- Job: cover the air intake high on the back wall of an incubator's chamber. Splashes from straight ahead, and the drips that they leave on it, must not reach the fan behind it, yet the air must not be throttled.
- Datum: the intake's centre. The intake is a set of slots within a 96 mm circle, with 4,900 mm² open.
- Two posts with M3 threads stand 87 mm to the left and right of the centre and end 19 mm in front of the slotted wall.
- Room: the chamber's roof is 88 mm above the centre, the tops of the swinging flasks are about 150 mm below, and a sensor clip begins 154 mm to the left.
- Air at up to 60 °C, damp; wiped with mild soap.
- It carries only its own weight. 400 are needed a year.

The plate stands in front of the intake and lets the air come round it and through it.

- **Size:** 200 × 143 mm, so it overlaps the 96 mm intake by 52 mm at the sides and 23.5 mm above and below. A splash from straight ahead hits the plate.
- **Air:** the 19 mm gap round its edge opens about 12,700 mm², well over the intake's 4,900.
- **Louvres:** eight hoods, 62 × 14 mm and 6 mm high, add about 2,200 mm². They open downwards, so a drip runs over the hood and falls from its lip.
- **Spacing:** 14.5 mm of flat sheet stays between the rows, so forming one hood does not crush the next. The two 3.4 mm screw holes lie level with the middle land.
- **Making:** 1 mm stainless 304, for damp and soap, punched on a turret press. A stock louvre tool forms all eight hoods, so 400 plates a year need no tool of their own.

CAD program (build123d, mm):

```python
"""Air plate, drawn lying flat: +Y is up when it is fitted, and +Z looks into the chamber.
The origin is the middle of its back face, 19 in front of the intake's centre."""

from build123d import *

CLEAR = {3: 3.4, 3.5: 4, 4: 4.5, 4.2: 4.8, 5: 5.5, 6: 6.6, 8: 9}


def grid(xs, ys):
    return [(x, y) for y in ys for x in xs]


def both(v):
    return -v, v


LINER_T = 1
AIR_SIZE = (200, 143)
AIR_CORNER = 10
AIR_SCREW_X = 87
LOUVRE, LOUVRE_PITCH = (62, 14, 6), (100, 28.5)


def holes(places, d, depth=5):
    with Locations(*places):
        Hole(d / 2, depth)


length, width, high = LOUVRE
with BuildPart() as hood:
    with BuildSketch(Plane.YZ):
        Polygon((-width / 2, 0), (width / 2, 0), (-width / 2, high), align=None)
    extrude(amount=length / 2, both=True)
    with BuildSketch(Plane.XZ):
        Trapezoid(length, high, 45, align=(Align.CENTER, Align.MIN))
    extrude(amount=width, both=True, mode=Mode.INTERSECT)
with BuildPart() as plate:
    with BuildSketch():
        RectangleRounded(*AIR_SIZE, AIR_CORNER)
    extrude(amount=LINER_T)
    with GridLocations(*LOUVRE_PITCH, 2, 4):
        add(Pos(Z=LINER_T) * hood.part)
        add(hood.part, mode=Mode.SUBTRACT)
    holes(grid(both(AIR_SCREW_X), [0]), CLEAR[3])

result = plate.part
```
